Rain must stay out of a control box that works in the open. Its top panel is a shallow steel lid that laps the walls and is held down by four shoulder screws, which fix its height.

Under the lid the box has a flat steel rim, 8 mm wide, 292 x 326 mm outside, with 2.5 mm corner radii. When the screws are home, the lid's underside is 2 mm above the rim. Paint and bending may change that gap by a few tenths from place to place.

The lid comes off for service a few times a year, and the seal must stay on the box. 100 a year.

The gap is fixed but not even, so the seal has to be soft and thicker than the gap. A 3 mm closed-cell foam is squeezed by a third to 2 mm. A few tenths either way still leave it pressed, and closed cells don't soak up water as open foam would.

I cut it as one ring, 8 mm wide, to the rim's own outline. A strip laid round the rim would be cheaper in material but would leave a butt joint, just where water stands. The ring covers 9,600 mm2. At about 40 kPa for soft foam, the lid needs some 390 N, roughly 100 N per screw; this is to be tested.

A self-adhesive back keeps it on the rim when the lid is lifted. The laser cuts it straight from sheet, so a hundred a year need no cutting die.

The model, in OpenSCAD:

```openscad
// Panel gasket.

$fn = 96;

BOX_X = 148;
BOX_Y = 165;
BOX_T = 2;
BACK_X = BOX_X - BOX_T;
RIM_W = 8;
GASKET_T = 3;

eps = 0.01;

module centred(width, height, r) {
    offset(r)
        square([width - 2 * r, height - 2 * r], center = true);
}

module rim_outline(inset) {
    centred(2 * (BACK_X - inset), 2 * (BOX_Y - BOX_T - inset), 2.5);
}

difference() {
    linear_extrude(GASKET_T)
        rim_outline(0);
    translate([0, 0, -eps])
        linear_extrude(GASKET_T + 2 * eps)
            rim_outline(RIM_W);
}
```
